A drone motor has to sit on a round arm tube. Two clamps grip the tube, and this part bridges them and carries the motor. All positions are from the motor's axis, x along the arm.

- Clamps: flat tops 6 mm long and 44 mm wide at x = ±37.5, with M3 through bolts at y = ±18.5.
- Motor: foot 60 mm across, four M4 threads on a 32 mm circle at 45° to the arm, screwed from below. The shaft ends at the centre. Cooling vents of 12 mm lie at x = ±21 and must stay open.
- The tube's top is 5 mm below the clamps' tops.
- Load: 72 N upward along the axis and 2.4 N m of motor torque.
- It sits in rotor wash with spray in it, and weight at the arm's end counts.
- 1,440 pieces a year.

A flat plate is enough, since all the faces it meets are level. I laser-cut it from 2 mm 6061, 85 x 46 mm, and anodise it against the spray.

Taken as a beam over the 75 mm between clamps, 72 N gives 1.35 N m in the middle. There the central hole leaves 32 mm of width, so the stress is 1,350 / (32 x 2² / 6) = 63 MPa. That ignores the motor's foot, which stiffens the same place, so 2 mm will do.

Three 14 mm holes stand in a row: one under the shaft's end and two under the vents, each 1 mm larger all round than the vent. Seven millimetres of metal stay between them. The M4 button heads are 2.2 mm high and fit within the 5 mm above the tube. Past the clamp bolts the plate runs on only 5 mm in length and 4.5 mm in width.

CAD program (CadQuery, mm):

```python
"""Motor plate."""

import cadquery as cq

M3_CLEAR = 3.4
M4_CLEAR = 4.5
CLAMP_PITCH = 75
CLAMP_SCREW_Y = 18.5
MOUNT_L, MOUNT_W, MOUNT_T, MOUNT_EYE = 85, 46, 2, 14
MOTOR_PCD = 32
BASE_VENT_PCD = 42

plate = (
    cq.Workplane("XY")
    .box(MOUNT_L, MOUNT_W, MOUNT_T, centered=(True, True, False))
    .edges("|Z")
    .fillet(4)
    .faces(">Z")
    .workplane(origin=(0, 0, MOUNT_T))
    .tag("top")
    .rarray(BASE_VENT_PCD / 2, 1, 3, 1)  # under the shaft and two of the motor's vents
    .hole(MOUNT_EYE)
    .workplaneFromTagged("top")
    .polarArray(MOTOR_PCD / 2, 45, 360, 4)
    .hole(M4_CLEAR)
    .workplaneFromTagged("top")
    .rarray(CLAMP_PITCH, 2 * CLAMP_SCREW_Y, 2, 2)
    .hole(M3_CLEAR)
)

result = plate
```
